Please design the upper cover of a low shelf-carrying robot, 1,500 a year. It closes the shoulder round the lifting table and both flat sides, and keeps spilt drinks off the electrics. Datum is the floor under the table's axis; y runs forward.

- Table: radius 393, edge 259 to 271 high when lowered. It turns and rises 60.
- End panels: 3 thick, outside radius 522 up to height 213, then leaning in to 512 at their top, 231. At the sides they end 1 mm outside a line from y ±218 at height 77 to y ±274 at height 232.
- Side fixings: M5 threads at y ±176, height 55, behind a seat 410 from the centre plane that leans in 1.5°.
- Water may leave only through the wheel wells, x ±321 to ±394 near y 0. A wheel cover fills each out to x ±385, up to height 218.

Stay within 420 of the centre plane and below 275. It carries no load but takes knocks.

Shoulder and sides are one ABS moulding with a 4 mm wall, so no seam between them lets water in. The yearly number repays the mould. The sides lean 1.5° like their seats, which also lets the part leave the mould.

A collar stands about 3 mm outside the table's edge. What falls through that gap lands in a gutter 18 wide and 9 deep. Its inner lip is at radius 378 and height 256, so it reaches under the table and stays 3 below it. The price is that the table comes off before the hood.

Two spouts with 8 mm bores at x ±390 let the water drop between wheel cover and well edge. Lips reach 5 mm down behind the end panels and locate the hood there. Four countersunk M5 screws hold the sides and leave nothing standing out. The gates sit on the gutter's brim, out of sight, and the outside is painted.

The model, in CadQuery:

```python
"""Hood."""

import math
import cadquery as cq

HALF_WIDTH = 415
SIDE_LEAN = 1.5
HOOD_WALL = 4
CREASE_R = 10
HOOD_CORNER_R = HOOD_WALL / 2
RIM_BOTTOM = 28
RIM_TOP = 77
PANEL_R, PANEL_KNEE, PANEL_TOP = 522, 213, 232
BROW_R, BROW_Z, CROWN_R, CROWN_Z, WELL_R = 507, 239, 400, 268, 396
GUTTER_R, GUTTER_Z, GUTTER_LIP_Z = 378, 247, 256  # inner side, floor and brim of the gutter under the disc's edge
SPOUT_X, SPOUT_BORE, SPOUT_WALL, SPOUT_L = 390, 8, 2, 12
FLAP_TOP_Y, FLAP_LOW_Y, FLAP_BOTTOM, FLAP_CORNER_R = 274, 218, 43, 36
FLAP_SCREW_Y, FLAP_SCREW_Z = 176, 55
HEIGHT = 275
CLEAR = {3: 3.4, 4: 4.5, 5: 5.5, 6: 6.6, 8: 9, 10: 11}
SUNK_HEAD = 2.24  # diameters, ISO 10642
SIDES = (1, -1)

near = cq.selectors.NearestToPointSelector


def tan(angle):
    return math.tan(math.radians(angle))


def flank(side, y=0, z=RIM_BOTTOM):
    """A plane that faces outward on the flat side."""
    x = HALF_WIDTH - (z - RIM_BOTTOM) * tan(SIDE_LEAN)
    return cq.Plane(origin=(side * x, y, z), xDir=(0, 1, 0), normal=(side, 0, tan(SIDE_LEAN)))


def turned(points, angle=360):
    """The solid of revolution of a half section (r, z)."""
    return cq.Workplane("XZ").polyline(points).close().revolve(angle, (0, 0, 0), (0, 1, 0))


def faired(section):
    """The section with a spline in place of each arc, for small radii that run round a wide circle."""
    edges = [
        cq.Edge.makeSpline([e.positionAt(k / 4) for k in range(5)], tangents=[e.tangentAt(0), e.tangentAt(1)])
        if e.geomType() == "CIRCLE"
        else e
        for e in section.reset().edges().vals()
    ]
    return cq.Sketch().face(cq.Wire.assembleEdges(edges))


def skin(inset=0.0):
    """The robot's body from the floor up, so far under its surface: round ends, a conical shoulder and two flat sides."""
    apex = CROWN_Z + CROWN_R * (CROWN_Z - BROW_Z) / (BROW_R - CROWN_R)
    points = [
        (-50, -50),
        (PANEL_R, -50),
        (PANEL_R, PANEL_KNEE),
        (BROW_R, BROW_Z),
        (0, apex),
        (-50, apex + 50 * (apex - BROW_Z) / BROW_R),
    ]
    outline = cq.Wire.makePolygon([cq.Vector(*p) for p in points], close=True)
    if inset:
        outline = outline.offset2D(-inset, "intersection")[0]
    width, height = PANEL_R + 20, HEIGHT + 10
    section = (
        cq.Sketch()
        .face(outline)
        .push([(width / 2, height / 2)])
        .rect(width, height, mode="i")
        .reset()
        .vertices(near((PANEL_R, PANEL_KNEE, 0)))
        .fillet(14 - inset)
        .reset()
        .vertices(near((BROW_R, BROW_Z, 0)))
        .fillet(12 - inset)
        .reset()
    )
    body = cq.Workplane("XZ").placeSketch(section).revolve(360, (0, 0, 0), (0, 1, 0))
    for side in SIDES:
        body = body.cut(cq.Workplane(flank(side)).workplane(offset=-inset).rect(2000, 2000).extrude(200))
    return body.faces("<X or >X").edges().filter(lambda e: e.Center().z > 1).fillet(CREASE_R - inset)


def flap_y(z):
    return FLAP_LOW_Y + (z - RIM_TOP) * (FLAP_TOP_Y - FLAP_LOW_Y) / (PANEL_TOP - RIM_TOP)


def hood_zone():
    """All that lies between the hood's lower edge and the crown, as seen from the side."""
    half = [(flap_y(FLAP_BOTTOM), FLAP_BOTTOM), (FLAP_TOP_Y, PANEL_TOP), (700, PANEL_TOP), (700, CROWN_Z)]
    return (
        cq.Workplane("YZ")
        .polyline(half + [(-y, z) for y, z in half[::-1]])
        .close()
        .extrude(600, both=True)
        .edges("|X and <Z")
        .fillet(FLAP_CORNER_R)
        .edges("|X")
        .filter(lambda e: abs(abs(e.Center().y) - FLAP_TOP_Y) < 1)
        .fillet(12)
    )


def post(r, height, draft):
    """A round boss with draft that starts at z = 0; with a negative height it runs down."""
    return turned([(0, 0), (r, 0), (r - abs(height) * tan(draft), height), (0, height)])


def countersunk(d, depth):
    """The room of a clearance hole for an ISO 10642 screw."""
    r, head_r = CLEAR[d] / 2, SUNK_HEAD * d / 2
    return turned([(0, 0), (head_r, 0), (r, r - head_r), (r, -depth), (0, -depth)])


def gutter_section():
    """The collar round the disc ends in a gutter, which catches what drips or falls past its edge."""
    sole = GUTTER_Z - HOOD_WALL
    collar, brim = WELL_R + HOOD_WALL - 0.2, GUTTER_R - HOOD_WALL
    slope = (CROWN_Z - BROW_Z) / (BROW_R - CROWN_R)
    under = [(r, CROWN_Z - HOOD_WALL - (r - CROWN_R) * slope) for r in (collar, collar + HOOD_WALL)]  # along the shoulder's underside
    points = [
        (WELL_R, CROWN_Z),
        (WELL_R - 0.4, GUTTER_Z),
        (GUTTER_R + 0.2, GUTTER_Z),
        (GUTTER_R, GUTTER_LIP_Z),
        (brim, GUTTER_LIP_Z),
        (brim + 0.2, sole),
        (collar - 0.4, sole),
        *under,
        (collar, CROWN_Z),
    ]
    return (
        cq.Sketch()
        .polygon(points + points[:1])
        .vertices(near((WELL_R - 0.4, GUTTER_Z, 0)) + near((GUTTER_R + 0.2, GUTTER_Z, 0)))
        .fillet(HOOD_CORNER_R)
        .reset()
        .vertices(near((*under[0], 0)))
        .fillet(HOOD_CORNER_R / 2)  # as at a rib's root, so that the crown doesn't sink
        .reset()
        .vertices(near((brim + 0.2, sole, 0)) + near((collar - 0.4, sole, 0)))
        .fillet(HOOD_CORNER_R + HOOD_WALL)
        .reset()
    )


SPOUTS = [(side * SPOUT_X, 0, GUTTER_Z) for side in SIDES]


def hood_moulding():
    lip_r, lip_z, sole, drain = BROW_R + 0.2, PANEL_TOP - 6, GUTTER_Z - HOOD_WALL, SPOUT_BORE / 2
    hood = skin().cut(skin(HOOD_WALL)).intersect(hood_zone())
    hood = hood.cut(turned([(0, CROWN_Z + 1), (WELL_R + 1, CROWN_Z + 1), (WELL_R + 1, sole), (0, sole)]))
    hood = hood.union(
        cq.Workplane("XZ").placeSketch(faired(gutter_section())).revolve(360, (0, 0, 0), (0, 1, 0))
    )
    # each drains past a wheel arch and through the wheel's well to the floor
    for x, y, z in SPOUTS:
        hood = hood.union(post(drain + SPOUT_WALL, -SPOUT_L, 1).translate((x, y, z - 1)))
    for x, y, z in SPOUTS:
        hood = hood.cut(post(drain, -SPOUT_L - 2, 1).translate((x, y, z + 1)))
    # lips that locate it behind the panels
    lip = turned([(lip_r, BROW_Z - 2.5), (lip_r - 2, BROW_Z - 2.5), (lip_r - 1.8, lip_z), (lip_r - 0.5, lip_z)], 90)
    for start in (45, 225):
        hood = hood.union(lip.rotate((0, 0, 0), (0, 0, 1), start))
    return hood


hood = hood_moulding()
screw = countersunk(5, HOOD_WALL + 1).val()
for side in SIDES:
    for end in SIDES:
        hood = hood.cut(cq.Workplane(obj=screw.moved(cq.Location(flank(side, end * FLAP_SCREW_Y, FLAP_SCREW_Z)))))

result = hood
```
